A hose 27 mm thick runs along the top of a robot's forearm, and from there in a free arch to the tool. This piece holds it on the arm. Datum: the rear pair of threads; x forward.

1. Arm: M6 threads at x 0 and 242 mm, y ±28, on flat ribs 26 mm long and 84 mm wide, centred on x 0, 82, 147 and 242. Between the ribs there is a gap below.
2. The hose is strapped down by cable ties at two places between x 90 and 180.
3. Its last hold is a bought clamp at x 274, with two M6 screws 57 mm apart. They pass 10 mm of clamp foot. The arm lies 10 mm below the ribs' tops there: nuts would fit, but each would have to be held from the side.
4. The swinging hose tugs with up to 50 N.
5. Coolant, and ties that rub.
6. 1,500 a year.

The ribs already give a level seat, so a flat strip is enough and nothing needs bending. It is 299 × 84 mm, as wide as the ribs, and runs on past the last one to carry the clamp at x 274.

Nuts would have to be held in the low gap under the strip, so the clamp's threads are in the strip itself. That sets the thickness: 6 mm gives an M6 thread one diameter of engagement, and a 16 mm screw ends flush underneath.

Each tie passes through a pair of slots, 8 × 16 mm, on either side of the hose. They lie at x 102 and 167, where there is a gap under the strip for the tie.

Ties would rub through paint, so I use bare 304 stainless steel. Outline, slots and holes are laser-cut in one pass, and only the two clamp threads are tapped. The laser leaves the slots with sharp edges, which would cut a tie that rubs, so they are then chamfered by 0.5 mm on both faces.

CAD program (CadQuery, mm):

```python
"""Hose rail. Its underside is on z = 0, and the rear pair of holes, the brief's datum, is at x = 48."""

import cadquery as cq

EDGE = 0.5  # lead-in chamfer
CLEAR = {3: 3.4, 4: 4.5, 5: 5.5, 6: 6.6, 8: 9, 10: 11, 12: 13.5, 16: 17.5, 20: 22}

HOSE = 27
RAIL_SPOTS = [(x, y) for x in (48, 290) for y in (-28, 28)]
RAIL_TIES, RAIL_CLAMP = (150, 215), 322
T = 6

part = (
    cq.Workplane("XY")
    .box(337 - 38, 84, T, centered=(False, True, False))
    .translate((38, 0, 0))
    .edges("|Z")
    .fillet(5)
)
part = part.faces(">Z").workplane(origin=(0, 0, 0)).pushPoints(RAIL_SPOTS).hole(CLEAR[6])

windows = (
    cq.Sketch()
    .push([(x, y) for x in RAIL_TIES for y in (-20, 20)])
    .rect(8, 16)
    .reset()
    .vertices()
    .fillet(3)
)
part = part.cut(cq.Workplane("XY").placeSketch(windows).extrude(T))

# the slots' edges on both faces, where the ties rub
rims = cq.selectors.BoxSelector(
    (RAIL_TIES[0] - 5, -30, -1), (RAIL_TIES[1] + 5, 30, T + 1), boundingbox=True
)
part = part.faces("|Z").edges(rims).chamfer(EDGE)

half = HOSE / 2 + 15
part = (
    part.faces(">Z")
    .workplane(origin=(0, 0, 0))
    .pushPoints([(RAIL_CLAMP, half), (RAIL_CLAMP, -half)])
    .hole(6)
)

result = part
```
